A motor's encoder reads a glass disc and a small magnet, which this hub carries on the end of the shaft at up to 3000 rpm. Heights are from the shaft's shoulder: the shaft ends in a 9.98 stub, 5 long, with an M3 thread in it; the disc, 44 × 16.4 × 1, must have its upper face at 10.5 and is centred while the shaft turns; the ring magnet, 12 × 8 × 3, is magnetised across and sits on the axis. A circuit board lies at 12.5, a fixed wall surrounds the hub at a radius of 18.2 up to 2.2, and 20,000 hubs are needed a year.

The disc's height decides the sensor's gap, so the hub is turned, with the disc's seat held to 0.025 mm at 9.5 mm above the shoulder. Aluminium 6061-T6 does not draw off the magnet's field as steel would.

The bore is 10 mm and 5.3 mm deep. The 5 mm stub does not reach its end, so the hub always sits on the shoulder. One M3 screw down the centre holds it.

The disc lies on a 30 mm flange, 2 mm thick. The nose through it is 16 mm, which leaves 0.2 mm all round to centre the disc before the glue sets.

A pocket of 12.2 mm, 3 mm deep, takes the magnet flush with the end, and the screw's head fits inside the magnet's 8 mm bore. The wall round the pocket is 1.9 mm. The hub ends at 11 mm, 1.5 mm under the board.

The model, in CadQuery:

```python
"""Disc hub."""

import cadquery as cq

HOUSING_L = 102
LEAD_IN = 0.5
CLEARANCE = {2.5: 2.9, 3: 3.4, 4: 4.5, 5: 5.5}
STUB_D = 10
STUB_Z = 114
PAD_Z = 12
DISC_HUB_D = 16
DISC_HUB_L = 11
DISC_HUB_BORE_L = 5.3
DISC_SEAT_D, DISC_SEAT_T = 30, 2
DISC_T = 1
COUNT_MAGNET = (12, 8, 3)  # outside, bore, thickness
CARRIER_H = 12.5
ENCODER_BOARD_Z = HOUSING_L + PAD_Z + CARRIER_H
SENSOR_H, SENSOR_SOLDER = 0.9, 0.1  # the angle sensor's QFN-32 case under the board, and the solder that it stands on
READ_GAP = 1  # from the sensor's window to the code disc; it reads at 0.5 to 1.5
DISC_SEAT_Z = ENCODER_BOARD_Z - SENSOR_SOLDER - SENSOR_H - READ_GAP - DISC_T - STUB_Z


def disc_hub_profile():
    """(radius, z) of the hub's outside, from the shaft's shoulder back."""
    r, seat, under = DISC_HUB_D / 2, DISC_SEAT_D / 2, DISC_SEAT_Z - DISC_SEAT_T
    return [(r - 0.3, 0), (r, 0.3), (r, under), (seat, under), (seat, DISC_SEAT_Z), (r, DISC_SEAT_Z), (r, DISC_HUB_L - 0.3), (r - 0.3, DISC_HUB_L)]


def at(*corners):
    """A test for the circular edges at any of the (radius, z) corners."""
    return lambda e: any(abs(e.radius() - r) < 1e-3 and abs(e.Center().z - z) < 1e-3 for r, z in corners)


POCKET_D, POCKET_Z = COUNT_MAGNET[0] + 0.2, DISC_HUB_L - COUNT_MAGNET[2]

hub = (
    cq.Workplane("XZ")
    .polyline([
        (STUB_D / 2 + LEAD_IN, 0), *disc_hub_profile(), (POCKET_D / 2, DISC_HUB_L), (POCKET_D / 2, POCKET_Z), (CLEARANCE[3] / 2, POCKET_Z),
        (CLEARANCE[3] / 2, DISC_HUB_BORE_L), (STUB_D / 2, DISC_HUB_BORE_L), (STUB_D / 2, LEAD_IN)])
    .close()
    .revolve(360, (0, 0, 0), (0, 1, 0))
)
hub = hub.edges("%CIRCLE").filter(at((DISC_HUB_D / 2, DISC_SEAT_Z - DISC_SEAT_T))).fillet(0.4)
hub = (
    hub.edges("%CIRCLE")
    .filter(at((DISC_HUB_D / 2, DISC_SEAT_Z), (POCKET_D / 2, POCKET_Z), (STUB_D / 2, DISC_HUB_BORE_L)))
    .fillet(0.2)
)

result = hub
```
